One hose brings compressed air to the middle of a toy car, and two take it on to the left and right valves. This piece joins them. Sizes are from the point where the three flows meet.
- Hoses: silicone, 4 mm outside and 2 mm inside, pushed on by hand without clips. Two leave in line, the third at a right angle.
- Mounting: it lies on a flat face 3 mm from the centre, under a clamp with a channel 7 mm wide, 6.05 mm high and 11 mm long. The third branch leaves through a 3.8 mm hole in the clamp's roof, whose outside is 4.5 mm from the centre.
- Air at 3 bar; passages at least 1 mm wide.
- It must not leak or crack when hoses are pulled off and refitted.
- 50,000 a year.

The clamp leaves room for a round body 6 mm across, and 9 mm of length lets its ends stay inside the channel. Polycarbonate is tough enough for thin nipples that a child pushes and pulls.

Each nipple is 5 mm long. Its nose is 1.9 mm, so it enters the 2 mm hose freely. It rises to a 3.7 mm barb and drops to a 3.15 mm shank, and the stretched hose closes behind the barb. No clip is needed.

The two arms end 10 mm from the centre. The third reaches 11.5 mm, so that its nipple starts 2 mm outside the clamp's roof and the hose can go fully home.

Three core pins meet in the middle and form 1.1 mm passages. That satisfies the air flow and leaves about 0.4 mm of wall at the nose, the thinnest place.

The part in FreeCAD (millimetres):

```python
"""Tee."""

import FreeCAD as App
import Part
from FreeCAD import Vector

PORT_D = 1.1
NIPPLE_D = 3.6
NIPPLE_L = 5
NOSE_D, NOSE_L, BARB_D, BARB_AT, SHANK_D = 1.9, 1.6, 3.7, 1.9, 3.15
TEE_D = 6
TEE_ARM = 10
TEE_STEM = 11.5


def turned(profile, way):
    """A body of revolution from its half section (radius, length)."""
    points = [Vector(r, 0, length) for r, length in profile]
    face = Part.Face(Part.makePolygon(points + points[:1]))
    solid = face.revolve(Vector(0, 0, 0), Vector(0, 0, 1), 360)
    turn = App.Rotation(Vector(0, 0, 1), way)
    return solid.transformed(App.Placement(Vector(0, 0, 0), turn).toMatrix())


def barb():
    """Half section (radius, length back from the tip) of a nipple, from its nose to its shoulder."""
    return [(d / 2, back) for d, back in ((NOSE_D, 0), (BARB_D, NOSE_L), (BARB_D, BARB_AT), (SHANK_D, BARB_AT + 0.1), (SHANK_D, NIPPLE_L))]


def nipple(way, start, end):
    return turned([(0, end), *((r, end - back) for r, back in barb()), (NIPPLE_D / 2, end - (NIPPLE_L + 0.05)), (NIPPLE_D / 2, start), (0, start)], way)


X, Y = Vector(1, 0, 0), Vector(0, 1, 0)
ORIGIN = Vector(0, 0, 0)

tee = turned([(0, -4.6), (TEE_D / 2, -4.5), (TEE_D / 2, 4.5), (0, 4.6)], X)
for way, end in ((X, TEE_ARM), (Vector(-1, 0, 0), TEE_ARM), (Y, TEE_STEM)):
    tee = tee.fuse(nipple(way, 2, end)).removeSplitter()
tee = tee.cut(Part.makeCylinder(PORT_D / 2, 2 * TEE_ARM, Vector(-TEE_ARM, 0, 0), X))
tee = tee.cut(Part.makeCylinder(PORT_D / 2, TEE_STEM, ORIGIN, Y))

result = tee.removeSplitter()
Part.show(result)
```
